- Holds a 14.5 kg battery, sunk through the deck of a robot to keep its weight low.
- Datum: the deck's top face, at the middle of the opening.
- Battery: 300 mm across, 196 mm lengthwise and 230 mm high, on a 3 mm pad.
- Opening in the deck: 331 x 212 mm. Frame tubes stand below it, their inner faces 170 mm to each side.
- Free depth under the deck's top: 145 mm.
- M6 threads in the frame lie 190 mm to each side, at -80, 0 and +80 mm lengthwise. A strap over the battery shares the middle pair.
- Condensate drips on the deck and must not stand round the battery.
- 50 a year; low mass counts.

The battery should hang low, and its weight should go straight to the frame tubes. A folded trough does both. Its two side flanges lie on the deck over the tubes, so the weight presses on them and the screws only hold the tray in place.

Outside, the trough is 326 x 210 mm. That passes the opening and stays 7 mm off the tubes. Inside, the battery has 11 mm at each side and 5 mm at each end, so it can be lowered in by hand. The floor's underside lies 120 mm below the deck's top, which leaves 25 mm free beneath.

Six 6.6 mm holes meet the threads. A 4 mm hole in the middle of the floor is the drain. The pad is a closed ring round it and needs a notch, or drips outside the pad can't reach the hole.

Aluminium 5052 of 2 mm folds well and needs no paint in damp air. The end walls fold up separately and meet the sides with a small seam, so it takes only a laser and a brake.

CAD program (build123d, mm):

```python
"""Battery tray. Its origin is the middle of the floor's underside, 120 below the deck's top; x runs across, y lengthwise, z up."""

from functools import cache
from build123d import *

SHEET = 2
SEAM = 0.2  # between flanges that meet at a corner
CLEAR = {3: 3.4, 4: 4.5, 5: 5.5, 6: 6.6, 8: 9, 10: 11}  # clearance holes
DECK = 300
LONG_X = 190
BATTERY_Y = 270
WELL_W, WELL_L, WELL_Z, WELL_FLANGE, WELL_BOLTS = 326, 210, 180, 208, 80
HIGH = (Align.CENTER, Align.CENTER, Align.MAX)
UP = Rot(0, 0, 0)
X, Y, Z = Vector(1, 0, 0), Vector(0, 1, 0), Vector(0, 0, 1)


def both(v):
    return (-v, v)


def holes(d, points, on=UP, depth=None):
    """Holes square to the plane 'on': blind from it, or through a wall that lies at it."""
    with Locations(*[on * Pos(*p) for p in points]):
        Cylinder(d / 2, depth or 40, align=HIGH if depth else Align.CENTER, mode=Mode.SUBTRACT)


def strip(points, t, r=None):
    """The section of a folded sheet: one face follows the points, the metal lies to their left."""
    r, near = r or t, [Vector(*p) for p in points]
    left = [Z.cross((b - a).normalized()) for a, b in zip(near, near[1:])]
    far = [p + (u + v) * (t / (1 + u.dot(v))) for p, u, v in zip(near, left[:1] + left, left + left[-1:])]
    with BuildSketch() as section:
        with BuildLine():
            Polyline(*near, *far[::-1], close=True)
        make_face()
        for a, b, u, v in zip(near[1:], far[1:], left, left[1:]):
            outer, inner = (a, b) if u.cross(v).Z > 0 else (b, a)
            fillet(section.vertices().sort_by_distance(outer)[0], r + t)
            fillet(section.vertices().sort_by_distance(inner)[0], r)
    return section.sketch


def fold(points, t, middle, length, u, v, r=None):
    """Adds folded sheet: its section lies along u and v from 'middle', and runs 'length' across."""
    extrude(Plane(middle, u, u.cross(v)) * strip(points, t, r), amount=length / 2, both=True)


def lip(middle, length, out, up, height, t):
    """Adds a flange; 'middle' is the middle of its outside corner."""
    fold([(-2 * t - 1, 0), (0, 0), (0, height)], t, middle, length, out, up)


def slab(x0, x1, y0, y1, z0, z1, mode=Mode.ADD):
    with Locations(((x0 + x1) / 2, (y0 + y1) / 2, (z0 + z1) / 2)):
        Box(abs(x1 - x0), abs(y1 - y0), abs(z1 - z0), mode=mode)


WELL_BOLT_YS = [BATTERY_Y + k * WELL_BOLTS for k in (-1, 0, 1)]


@cache
def make_battery_tray():
    x, top = WELL_W / 2, DECK + SHEET - WELL_Z
    with BuildPart() as tray:
        fold([(-WELL_FLANGE, top - SHEET), (-x, top - SHEET), (-x, 0), (x, 0), (x, top - SHEET), (WELL_FLANGE, top - SHEET)], SHEET, (0, 0, 0), WELL_L - 4 * SHEET, X, Z)
        for s in (-1, 1):
            lip((0, s * WELL_L / 2, 0), WELL_W - 4 * SHEET, Y * s, Z, top, SHEET)
            slab(*both(x - SHEET - SEAM), s * WELL_L / 2, s * (WELL_L / 2 - SHEET), 2 * SHEET + 1, top)  # the walls meet at the corners
            slab(s * x, s * (x - SHEET), *both(WELL_L / 2 - SHEET - SEAM), 2 * SHEET + 1, top - 2 * SHEET - 1)
        holes(CLEAR[6], [(u, y - BATTERY_Y, top) for u in both(LONG_X) for y in WELL_BOLT_YS])
        holes(4, [(0, 0)])  # drain
    return tray.part


result = make_battery_tray()
```
